A felling head's jaw is made of two 20 mm hooked plates with a 50 mm space between them. Something must tie the plates together out along the hook, so that they act as one.

Positions are from the jaw's pivot, jaw open, x outwards and y to the rear.

- Along the hook's back, the plates' edge is an arc of 105 mm radius about (122, -84), up to (195, -9). From there it runs straight to (82, 100).
- A hub of 60 mm diameter fills the space at the pivot.
- A cylinder's eye of 33 mm radius works in the space at (61.6, 78.8).
- The jaw swings up to 85° inwards. A knife then slides through the space, and its side passes 34 mm inboard of the pivot. Nothing may touch it.
- The plates are welded to this part. 120 a year.

The knife decides where this piece can go. With the jaw shut to 85°, whatever lies near the hook's tip swings into its path. So the filler keeps to the hook's back and ends short of the tip; its nearest point then clears the knife by almost 5 mm.

It is a block about 110 mm long, with straight sides and rounded ends. Its outer corners stay 10 to 14 mm inside the plates' back edge, which leaves a ledge for the weld. The hub and the cylinder's eye are more than 40 mm away.

Its thickness is the 50 mm space itself. That suits flame cutting from thick S355 plate: the plate's faces set the spacing, and the cut edges touch nothing, so they need no machining.

CAD program (FreeCAD, mm):

```python
"""Jaw filler."""

import math
import FreeCAD as App
import Part
from FreeCAD import Vector

JAW_GAP = 50


def polar(r, angle, about=(0, 0)):
    return Vector(about[0] + r * math.cos(math.radians(angle)), about[1] + r * math.sin(math.radians(angle)), 0)


def heading(a, b):
    return math.degrees(math.atan2(b[1] - a[1], b[0] - a[0]))


def belt(*circles):
    """The outline that runs anticlockwise over circles (x, y, r), tangent to each; a negative r is a hollow."""
    pairs = list(zip(circles, circles[1:] + circles[:1]))
    normals = [heading(a, b) - math.degrees(math.acos((a[2] - b[2]) / math.dist(a[:2], b[:2]))) for a, b in pairs]
    edges = []
    for (a, b), before, after in zip(pairs, normals[-1:] + normals, normals):
        turn = (after - before) % 360 - 360 * (a[2] < 0)
        if a[2]:
            edges.append(Part.Arc(*(polar(a[2], before + k * turn / 2, a) for k in range(3))).toShape())
        edges.append(Part.LineSegment(polar(a[2], after, a), polar(b[2], after, b)).toShape())
    return Part.Face(Part.Wire(edges))


face = belt((108, 2, 12), (190, -37, 9), (184, -28, 11), (146, 3, 12))
t = JAW_GAP

result = face.extrude(Vector(0, 0, t))
Part.show(result)
```
